- Joins a 1.2 mm steel pull rod to a crank pin inside a small figure, and lets the working length be set at assembly.
- Datum: the crank pin's axis; the rod hangs straight down from it.
- Pin: 2 mm, level, projecting 5.6 mm from the crank's face. It swings up to 16 degrees either way about the part.
- Rod: comes up from below, unseen, through a guide. Its tip should end about 4.5 mm below the pin, give or take 2 mm.
- Load: 6.3 N pull in use, 25 N if the figure's arm is pressed down.
- Room: 3.2 mm above the pin, 11.8 mm below it, and another 1.2 mm rod parallel to this one, 4 mm from its axis.
- Adjusted with a small key from one side.
- 120 a year, three to a figure.

The part is a plain brass bar, 5.5 mm across and 13.5 mm long, so it can be drilled and parted off on the lathe. It ends 11 mm below the pin, inside the 11.8 mm allowed, and passes the neighbouring rod with 0.65 mm to spare.

A 2.2 mm cross hole runs freely on the pin. From below, a 1.3 mm blind bore 8.5 mm deep takes the rod, and a 2.3 mm countersink leads the unseen tip in. The tip can move 2 mm up or down and still pass the screw.

An M2 set screw, 8.5 mm below the pin, clamps the rod. To hold 25 N at a friction of 0.15 on two sides it must press with 83 N. About 0.1 N m on the key gives some 250 N. The wall there is 2.1 mm, so a 2 mm screw sits inside it. The screw's hole stops at the bore's axis and is finished with a bottoming tap, so that the far wall backs the rod. If the hole ran on through that wall, the rod would bridge a 2 mm gap just where it is pressed. Under 250 N from a 1 mm screw point it would bend at some 550 MPa, which kinks soft wire and spoils any later setting. The grip is still to be tested.

CAD program (CadQuery, mm):

```python
"""Rod end. It hangs on a crank pin; its set screw fixes the rod's working length."""

import cadquery as cq

EDGE = 0.2
ROD_END_D, ROD_END_Z, ROD_END_EYE, ROD_END_BORE, ROD_END_MOUTH, ROD_SCREW, ROD_SCREW_Z = 5.5, (-11, 2.5), 2.2, (1.3, 8.5), 2.3, 2, -8.5  # heights from the crank pin


def drilled(d, depth, mouth, z):
    """A hole with the drill's point."""
    return (
        cq.Workplane("XZ")
        .polyline([
            (0, z),
            (mouth / 2, z),  # lead-in
            (d / 2, z + (mouth - d) / 2),
            (d / 2, z + depth),
            (0, z + depth + 0.3 * d),
        ])
        .close()
        .revolve(360, (0, 0), (0, 1))
    )


low, high = ROD_END_Z
eye = cq.Workplane("XZ").circle(ROD_END_EYE / 2).extrude(ROD_END_D, both=True)
screw = cq.Workplane("YZ", origin=(0, 0, ROD_SCREW_Z)).circle(ROD_SCREW / 2).extrude(ROD_END_D)  # from the bore's axis outward: the far wall backs the rod

result = (
    cq.Workplane("XY", origin=(0, 0, low))
    .circle(ROD_END_D / 2)
    .extrude(high - low)
    .faces("<Z or >Z")
    .edges()
    .chamfer(EDGE)
    .cut(drilled(*ROD_END_BORE, ROD_END_MOUTH, low))
    .cut(eye)
    .cut(screw)
)
```
